- Carries the customer's marking on top of a white plastic coupler for network cords.
- Sits in a flat recess, 21.4 × 10.2 mm with 0.8 mm corner radii, centred on the coupler.
- The recess is 0.25 mm deep at mid-length and about 0.16 mm at its two ends, as the top slopes away.
- A joint between two polycarbonate mouldings crosses the recess at mid-length. It can open by about 0.3 mm when the cords are pulled; the marking isn't there to hold it shut.
- Handled by installers and rubbed in cable trays; dry, indoors, up to 60 °C.
- Marked area at least 18 × 8 mm.
- 300,000 a year, put on as the last step of assembly.

The marking has to bridge a joint that can move a little, so I choose a self-adhesive polyester film: tough, flexible and stable at 60 °C. Printing straight onto the plastic would leave a break at the joint.

The film is 0.1 mm thick. In the shallowest part of the recess, about 0.16 mm deep, its face still lies some 0.06 mm below the surface around it, so a tray's edge doesn't catch it.

It measures 21.0 × 9.8 mm, which leaves 0.2 mm all round for placing it and is well over the 18 × 8 mm asked. The corners have a 0.6 mm radius: sharp ones lift first, and this follows the recess's 0.8 mm at an even gap.

A steel-rule die cuts the outline from the web in one stroke.

The part in CadQuery (millimetres):

```python
"""Label."""

import cadquery as cq

FIELD_W = 10.2
FIELD_L = 21.4
FIELD_R = 0.8
LABEL_W, LABEL_L, LABEL_R, LABEL_T = FIELD_W - 0.4, FIELD_L - 0.4, FIELD_R - 0.2, 0.1

result = (
    cq.Workplane("XY")
    .rect(LABEL_W, LABEL_L)
    .extrude(LABEL_T)
    .edges("|Z")
    .fillet(LABEL_R)
)
```
